- Keeps the windings of an eight-pole stator off the iron over the rear half of the stack, and carries the winding's terminals.
- Datum: the stack's rear end and the shaft axis.
- Slots: between octagons 10.8 and 15 mm from the axis, parted by eight 3 mm stems, with 0.5 corner radii and 2.2 mm mouths. Depth available is 9.5 mm.
- Coils: 48 turns of 0.29 mm wire a pole in six layers, 1.8 mm thick, laid under tension by a needle that needs 1.4 mm.
- Four terminal pins, 0.6 mm thick, 15 mm from the axis at ±22.5° and ±67.5° from the lead side. Each takes two wraps of wire and is soldered.
- A joint board, reaching 15 mm from the axis, lies over the pins with its underside 3.3 mm above the stack.
- Cap: inner walls from 16 mm outward at the sides and 15.3 mm at the diagonals, hub within 9.7 mm. On the lead side a lead guide stands from 15.3 mm outward.
- Windings reach 130 °C.
- 50,000 a year.

Eight slot liners, the coil supports and the terminal posts have to come as one piece, so it is moulded, in PA6 V0, whose life at 130 °C is to be tested.

The liners reach 9.3 mm into the slots, with 0.62 mm walls, 0.1 mm of play and 0.5° of draft. Over each stem a saddle 0.8 mm high, rounded to 0.7, turns the wire without a sharp bend. A coil therefore tops out at 0.8 + 1.8 = 2.6 mm. The outer wall is 2.6 mm high and the inner flanges 2.9, so the layers cannot slip off either way. Slits of 1.4 mm, widening toward the open end, let the needle through.

Four posts in the slots' outer corners have holes 0.55 mm across and 2.2 deep for the pins, a press fit on 0.6 mm. The posts end at 2.6 mm. Three rests, 8 mm wide, rise from the wall to 3.3 mm and carry the board. The 0.7 mm between takes two wraps of 0.29 mm wire.

The part in FreeCAD (millimetres):

```python
"""Rear insulator. Four posts take the terminal pins, and the wall rises to three rests for the board."""

import math
import FreeCAD as App
import Part
from FreeCAD import Vector

SHEET = 0.5
STATOR_SHEETS = 38
STACK = STATOR_SHEETS * SHEET
POLES = 8
POLE_ANGLE = 360 / POLES
YOKE_IN, SHOE_BACK, STEM = 15, 10.8, 3
SLOT_R = 0.5
LINER_PLAY, LINER_WALL, LINER_DRAFT = 0.1, 0.62, 0.5
LINER_IN = LINER_PLAY + LINER_WALL
LINER_CORNER_R = 0.25
LINER_LENGTH = STACK / 2 - 0.2
SADDLE_H, SADDLE_R = 0.8, 0.7
WALL_OUT, WALL_H = 15.05, 2.6
FLANGE_IN, FLANGE_H, FLANGE_BEVEL = 10.7, 2.9, 0.9
NEEDLE_SLIT = 1.4
POST_R = 15
POST_D = 1.7
TERMINALS = [POLE_ANGLE * k for k in (-1.5, -0.5, 0.5, 1.5)]
PIN_SEAT_D, PIN_DEPTH = 0.55, 2.2  # they are pressed to the floor of these holes
REST_W, REST_H = 8, 3.3  # three rests carry the board above the wire that is wrapped round the pins


def polar(r, angle, z=0):
    return Vector(r * math.cos(math.radians(angle)), r * math.sin(math.radians(angle)), z)


def turned(shape, angles):
    return [shape.rotated(Vector(0, 0, 0), Vector(0, 0, 1), angle) for angle in angles]


def poles():
    return [POLE_ANGLE * k for k in range(POLES)]


def slots():
    return [POLE_ANGLE * (k + 0.5) for k in range(POLES)]


def terminals(z=0):
    return [polar(POST_R, angle, z) for angle in TERMINALS]


def octagon(side, height):
    corner = side / math.cos(math.radians(POLE_ANGLE / 2))
    points = [polar(corner, angle) for angle in slots()]
    return Part.Face(Part.makePolygon(points + points[:1])).extrude(Vector(0, 0, height))


def rounded(points, radii):
    """Closed wire through the points, with an arc at each corner."""
    arcs = []
    for i, (p, r) in enumerate(zip(points, radii)):
        a = (points[i - 1] - p).normalize()
        b = (points[(i + 1) % len(points)] - p).normalize()
        half = a.getAngle(b) / 2
        middle = (a + b).normalize()
        reach = r / math.tan(half)
        arcs.append((p + a * reach, p + middle * (r / math.sin(half) - r), p + b * reach))
    edges = []
    for i, (start, mid, end) in enumerate(arcs):
        edges.append(Part.Arc(start, mid, end).toShape())
        edges.append(Part.LineSegment(end, arcs[(i + 1) % len(arcs)][0]).toShape())
    return Part.Wire(edges)


def slot_room(inset, corner_r, depth=0):
    """The room between two stems, shoes and yoke, on the x axis. It narrows with depth."""
    draft = depth * math.tan(math.radians(LINER_DRAFT))
    inset += draft
    outer, inner, stem = YOKE_IN - inset, SHOE_BACK + inset, STEM / 2 + inset
    to_corner = math.cos(math.radians(POLE_ANGLE / 2))
    turn = App.Rotation(Vector(0, 0, 1), -POLE_ANGLE / 2)
    a = turn.multVec(Vector(inner, stem, 0))
    b = turn.multVec(Vector(outer, stem, 0))
    points = [
        Vector(inner / to_corner, 0, -depth),
        Vector(a.x, a.y, -depth),
        Vector(b.x, b.y, -depth),
        Vector(outer / to_corner, 0, -depth),
        Vector(b.x, -b.y, -depth),
        Vector(a.x, -a.y, -depth),
    ]
    # the shoes' corner points into the room, so its radius grows
    return rounded(points, [corner_r + draft] + [corner_r - draft] * 5)


def drafted_room(inset, corner_r):
    return Part.makeLoft([slot_room(inset, corner_r), slot_room(inset, corner_r, LINER_LENGTH)], True, True)


def bobbins():
    """Slot liners, saddles, wall and flanges, with the needle's slits."""
    slit_top = FLANGE_H - FLANGE_BEVEL
    slit = NEEDLE_SLIT / 2 + (LINER_LENGTH + slit_top) * math.tan(math.radians(LINER_DRAFT))

    # the wire turns over it
    width = STEM + 2 * LINER_IN
    saddle = Part.makeBox(YOKE_IN - FLANGE_IN, width, SADDLE_H, Vector(FLANGE_IN, -width / 2, 0))
    top_edges = [
        e for e in saddle.Edges
        if abs(e.CenterOfMass.z - SADDLE_H) < 1e-6 and abs(e.CenterOfMass.y) > width / 4
    ]
    saddle = saddle.makeFillet(SADDLE_R, top_edges)

    half = [(NEEDLE_SLIT / 2, -LINER_LENGTH), (slit, slit_top), (slit + FLANGE_BEVEL, FLANGE_H)]
    outline = half + [(-y, z) for y, z in reversed(half)]
    points = [Vector(FLANGE_IN - 1, y, z) for y, z in outline]
    needle_way = Part.Face(Part.makePolygon(points + points[:1])).extrude(Vector(YOKE_IN - FLANGE_IN - 1, 0, 0))

    liner = drafted_room(LINER_PLAY, SLOT_R).cut(drafted_room(LINER_IN, LINER_CORNER_R))

    # the wall outside the coils, and the flanges inside them
    wall = octagon(WALL_OUT, WALL_H).cut(octagon(YOKE_IN - LINER_IN, WALL_H))
    flanges = octagon(SHOE_BACK + LINER_IN, FLANGE_H).cut(octagon(FLANGE_IN, FLANGE_H))

    body = wall.multiFuse([flanges] + turned(liner, slots()) + turned(saddle, poles())).removeSplitter()
    return body.cut(turned(needle_way, slots())).removeSplitter()


def post(height):
    """It stands in a slot's outer corner, and runs down the liner."""
    lean = math.tan(math.radians(LINER_DRAFT))
    return Part.makeCone(
        POST_D / 2 + LINER_LENGTH * lean,
        POST_D / 2 - height * lean,
        LINER_LENGTH + height,
        Vector(0, 0, -LINER_LENGTH),
    )


rest_depth = WALL_OUT - YOKE_IN + LINER_IN
rest = Part.makeBox(rest_depth, REST_W, REST_H - WALL_H, Vector(WALL_OUT - rest_depth, -REST_W / 2, WALL_H))
posts = [post(WALL_H).translated(p) for p in terminals()]
pin_seats = [Part.makeCylinder(PIN_SEAT_D / 2, PIN_DEPTH, p) for p in terminals(WALL_H - PIN_DEPTH)]

insulator = bobbins().multiFuse(turned(rest, (-90, 0, 90)) + posts).removeSplitter()
insulator = insulator.cut(pin_seats)

result = insulator
Part.show(result)
```
